Please design the middle of a micro servo's case, 23 × 12 in plan; 15,000 a year. Datum: centre of the lower seam, z up, upper seam z = 11, everything on y = 0.

- Motor, x = -5.075: can 11.85, face z = 10.3, nose 2.9 × 0.3, pinion up to 11.6. It sheds 1.5 W in a held stall.
- Pin 1.2, x = -0.65, foot z = 10.8, within 0.02 of the nose's position, 60 N. The first gear, 7.53 across, has its underside at 11.0; its hub, bored 2.6, rests at 11.9.
- Pin 1.0, x = -6.05, foot 12.0; its gear rests at 12.7.
- Output, x = 5.65: bearing 6 × 2 from z = 8.7; sensor 7.6 square, its corners rounded 2.2, below 8.1, bush 4.9. Stop lug 1.3 on radius 3.5, down to 11.43, works ±60°.
- Cover's chamber: 21.4 × 10.1, round-ended.
- Cup's room: 10.4 wide, to x = 10.7, where its corners are cut by 2.7 at 45° and the ends of the cuts rounded 1.6.
- M1.2 screws pass at ±10.4, ±4.9.
- Grommet inside the lead end, up to z = 0.8.

This part sets the distances between motor, pins and output, so it is milled from 6061-T6, which also carries the motor's heat. The motor enters an 11.9 bore from below, and a reamed 2.9 hole in the deck centres its nose. The second set-up is located from that hole.

The bore would leave 0.05 of wall at each side, so a 3 mm window opens it there. The deck over the motor is 0.6 thick, too thin to hold a pin. The middle pin therefore sits 1.1 deep in a 2.4 post inside the gear's hub, and the short pin 0.7 deep in the lip above the pinion.

A 1.6 lip locates the cover and a 0.8 spigot the cup, both with 0.03 a side. The stop track is 1.6 wide and stops the lug at 92°. Two flats of the sensor's pocket key it with 0.05 a side. The part is anodised, then five bands 0.15 deep are cut bright for looks.

The model, in build123d:

```python
"""Middle body."""

import math
from build123d import *

CASE_L, CASE_W, CASE_R = 23, 12, 1
CUP_H = 8.3
BODY_H = 11
BODY_Z, DECK_Z = CUP_H, CUP_H + BODY_H
EDGE = 0.2  # the lip's lead-in
LIP_PLAY = 0.03  # a side
OUTPUT_X = 5.65
WINDOW_W = 3
WINDOW_LAND = 0.7
STAGES = [(0.15, 10, 49, 0.4, 1, 0.05), (0.15, 15, 57, 0.3, 0.9, 0.04), (0.2, 11, 43, 0.4, 0.8, 0.02), (0.3, 10, 32, 0.4, 0.8, 0.01)]
CENTRES = [m * (pinion + wheel) / 2 for m, pinion, wheel, *_ in STAGES]
MIDDLE_X = OUTPUT_X - CENTRES[3]
MOTOR_X, SECOND_X = MIDDLE_X - CENTRES[0], MIDDLE_X - CENTRES[1]
MOTOR_Z = DECK_Z - WINDOW_LAND
MIDDLE_PIN_D, MIDDLE_PIN_L, SHORT_PIN_D, SHORT_PIN_L = 1.2, 7.9, 1, 3.9
PIN_LEAD_IN = 0.1
GEAR_LENGTHS = (2.4, 2.1, 3.9)
GEAR_GAP = 0.1
BELL_DEPTH = 0.9
DECK_T, LIP_H, WHEEL_ROOM_R = 0.6, 1.6, 3.95
POST_D, POST_H, MIDDLE_SEAT, SHORT_SEAT = 2.4, BELL_DEPTH + GEAR_GAP, 1.1, 0.7
STOP_R = 3.5
STOP_TRACK_W = 1.6
STOP_ANGLE = 90
POCKET_Z = MOTOR_Z + DECK_T
GEAR_ZS = (POCKET_Z + GEAR_GAP, DECK_Z + LIP_H + GEAR_GAP, POCKET_Z + GEAR_GAP + GEAR_LENGTHS[0])
POST_ZS = (POCKET_Z + POST_H, GEAR_ZS[1])
PINS = [(MIDDLE_X, MIDDLE_PIN_D, POST_ZS[0] - MIDDLE_SEAT, MIDDLE_PIN_L), (SECOND_X, SHORT_PIN_D, POST_ZS[1] - SHORT_SEAT, SHORT_PIN_L)]  # place, diameter, foot, length
LOWER_BEARING = (3, 6, 2)
BEARING_PLAY = 0.004  # on the diameter: the middle of the seat's H6
BEARING_SINK, BEARING_WAY_D, SHOULDER_T = 0.2, 6.6, 0.6
LOWER_BEARING_Z = POCKET_Z - BEARING_SINK - LOWER_BEARING[2]
CHAMBER_R = 5.05
SCREW_PITCH_X, SCREW_PITCH_Y = 20.8, 9.8
SCREW_WAY_D = 1.3
SCREW_PLACES = [(i * SCREW_PITCH_X / 2, j * SCREW_PITCH_Y / 2) for i, j in ((-1, -1), (1, -1), (1, 1), (-1, 1))]
MOTOR_BORE = 11.9
GROOVES, GROOVE_W, GROOVE_PITCH, GROOVE_Z, GROOVE_DEPTH = 5, 1, 2, 1, 0.15  # cut bright, after anodising
GROOVE_GAP, GROOVE_RUN_OUT_R = 7.4, 3  # the plain land round each window; the radius with which a groove ends
END_WALL, ROOM_W, ROOM_CORNER, ROOM_FILLET = 0.8, 10.4, 2.7, 1.6
SPIGOT_H, SPIGOT_START_X = 0.8, -1
SENSOR_ROOM_W, SENSOR_ROOM_R, SENSOR_PLAY = 9, 3, 0.05
RELIEF_L, RELIEF_W, RELIEF_R, RELIEF_H = 2.2, 7.2, 1, 4  # room for the grommet's inner flange
MOTOR_SHAFT_L = 1.3
NOSE_D = 2.9
POT_W = 7.6
POT_PILOT_D = 5
POT_Z = LOWER_BEARING_Z - SHOULDER_T
NOTCH = (4.8, 2)
LEAD_Z = CUP_H - NOTCH[1] / 2
UP = (Align.CENTER, Align.CENTER, Align.MIN)
DOWN = (Align.CENTER, Align.CENTER, Align.MAX)


def top_edges(builder):
    return builder.faces().sort_by(Axis.Z)[-1].outer_wire().edges()


def circles_at(builder, z, diameter):
    return builder.edges().filter_by(GeomType.CIRCLE).filter_by(lambda e: abs(e.radius - diameter / 2) < 1e-4 and abs(e.center().Z - z) < 1e-4)


def case_sketch(length=CASE_L, inset=0):
    with BuildSketch(mode=Mode.PRIVATE) as sketch:
        RectangleRounded(length - 2 * inset, CASE_W - 2 * inset, CASE_R - inset)
    return sketch.sketch


def chamber_sketch(inset=0):
    with BuildSketch(mode=Mode.PRIVATE) as sketch:
        SlotCenterToCenter(2 * OUTPUT_X, 2 * (CHAMBER_R - inset))
    return sketch.sketch


def room_sizes(inset):
    return CASE_L / 2 - END_WALL - inset, ROOM_W / 2 - inset, ROOM_CORNER - inset * (2 - math.sqrt(2))


def room_sketch(inset=0):
    """The cup's room: round under the motor, its other corners cut to pass the screws."""
    x, y, corner = room_sizes(inset)
    with BuildSketch(mode=Mode.PRIVATE) as sketch:
        with BuildLine():
            Polyline((MOTOR_X, -y), (x - corner, -y), (x, corner - y), (x, y - corner), (x - corner, y), (MOTOR_X, y))
            ThreePointArc((MOTOR_X, y), (MOTOR_X - y, 0), (MOTOR_X, -y))
        make_face()
        fillet(sketch.vertices().filter_by(lambda v: v.X > 0), ROOM_FILLET)
    return sketch.sketch


def spigot_sketch():
    with BuildSketch(mode=Mode.PRIVATE) as sketch:
        add(room_sketch(LIP_PLAY))
        with Locations((SPIGOT_START_X, 0)):
            Rectangle(CASE_L, CASE_W, align=(Align.MAX, Align.CENTER), mode=Mode.SUBTRACT)
    return sketch.sketch


def relief_sketch():
    with BuildSketch(mode=Mode.PRIVATE) as sketch:
        with Locations((CASE_L / 2 - END_WALL - RELIEF_L / 2, 0)):
            RectangleRounded(RELIEF_L, RELIEF_W, RELIEF_R)
    return sketch.sketch


def sensor_room_sketch():
    """Its two flats key the potentiometer."""
    with BuildSketch(mode=Mode.PRIVATE) as sketch:
        with Locations((OUTPUT_X, 0)):
            RectangleRounded(POT_W + 2 * SENSOR_PLAY, SENSOR_ROOM_W, SENSOR_ROOM_R)
    return sketch.sketch


def deck_pocket_sketch():
    """Room for the first wheel, the way in for the lower bearing, and the track of the stop lug."""
    with BuildSketch(mode=Mode.PRIVATE) as sketch:
        with Locations((MIDDLE_X, 0)):
            Circle(WHEEL_ROOM_R)
        with Locations((OUTPUT_X, 0)):
            Circle(BEARING_WAY_D / 2)
        with BuildLine(mode=Mode.PRIVATE):
            track = CenterArc((OUTPUT_X, 0), STOP_R, -STOP_ANGLE, 2 * STOP_ANGLE)
        SlotArc(track, STOP_TRACK_W)
    return sketch.sketch


def groove_run_out():
    return math.sqrt(GROOVE_RUN_OUT_R**2 - (GROOVE_RUN_OUT_R - GROOVE_DEPTH) ** 2)


def groove_sketch():
    """A band round each end of the body that runs out short of the windows."""
    land = GROOVE_GAP + 2 * groove_run_out()
    with BuildSketch(mode=Mode.PRIVATE) as sketch:
        add(case_sketch(inset=-GROOVE_DEPTH))
        add(case_sketch(inset=GROOVE_DEPTH), mode=Mode.SUBTRACT)
        with Locations((MOTOR_X, 0)):
            Rectangle(land, 2 * CASE_W, mode=Mode.SUBTRACT)
            with GridLocations(land, CASE_W + 2 * (GROOVE_RUN_OUT_R - GROOVE_DEPTH), 2, 2):
                Circle(GROOVE_RUN_OUT_R)
    return sketch.sketch


seat = LOWER_BEARING[1] + BEARING_PLAY
with BuildPart() as body:
    extrude(case_sketch(), amount=BODY_H)
    with BuildSketch(*[Plane.XY.offset(GROOVE_Z + k * GROOVE_PITCH) for k in range(GROOVES)]):
        add(groove_sketch())
    extrude(amount=GROOVE_W, mode=Mode.SUBTRACT)
    # Lip for the cover and spigot for the cup
    with BuildSketch(Plane.XY.offset(BODY_H)):
        add(chamber_sketch(LIP_PLAY))
    extrude(amount=LIP_H)
    chamfer(top_edges(body), EDGE)
    extrude(spigot_sketch(), amount=SPIGOT_H, dir=(0, 0, -1))
    # Gear pocket, and a post with a blind seat for each pin
    with BuildSketch(Plane.XY.offset(POCKET_Z - BODY_Z)):
        add(deck_pocket_sketch())
    extrude(amount=BODY_H, mode=Mode.SUBTRACT)
    for (x, pin, foot, _), top in zip(PINS, POST_ZS):
        with Locations((x, 0, top - BODY_Z)):
            Cylinder(POST_D / 2, POST_H, align=DOWN)
            CounterSinkHole(pin / 2, pin / 2 + PIN_LEAD_IN, top - foot, 90)
    # Motor bore and windows
    with Locations((MOTOR_X, 0, MOTOR_Z - BODY_Z)):
        Box(WINDOW_W, 2 * CASE_W, 2 * BODY_H, align=DOWN, mode=Mode.SUBTRACT)
        Cylinder(MOTOR_BORE / 2, 2 * BODY_H, align=DOWN, mode=Mode.SUBTRACT)
        # Pilot hole for the motor's nose, and room for its pinion
        Cylinder(NOSE_D / 2, MOTOR_SHAFT_L + GEAR_GAP, align=UP, mode=Mode.SUBTRACT)
    chamfer(circles_at(body, MOTOR_Z - BODY_Z, NOSE_D), PIN_LEAD_IN)
    # Sensor room, grommet relief and bearing seat
    with BuildSketch(Plane.XY.offset(POT_Z - BODY_Z)):
        add(sensor_room_sketch())
    extrude(amount=-BODY_H, mode=Mode.SUBTRACT)
    with BuildSketch(Plane.XY.offset(LEAD_Z + RELIEF_H / 2 - BODY_Z)):
        add(relief_sketch())
    extrude(amount=-RELIEF_H, mode=Mode.SUBTRACT)
    with Locations((OUTPUT_X, 0, LOWER_BEARING_Z - BODY_Z)):
        Cylinder(seat / 2, BODY_H, align=UP, mode=Mode.SUBTRACT)
        Hole(POT_PILOT_D / 2)
    chamfer(circles_at(body, POCKET_Z - BODY_Z, seat), BEARING_SINK)
    with Locations(*SCREW_PLACES):
        Hole(SCREW_WAY_D / 2)

result = body.part
```
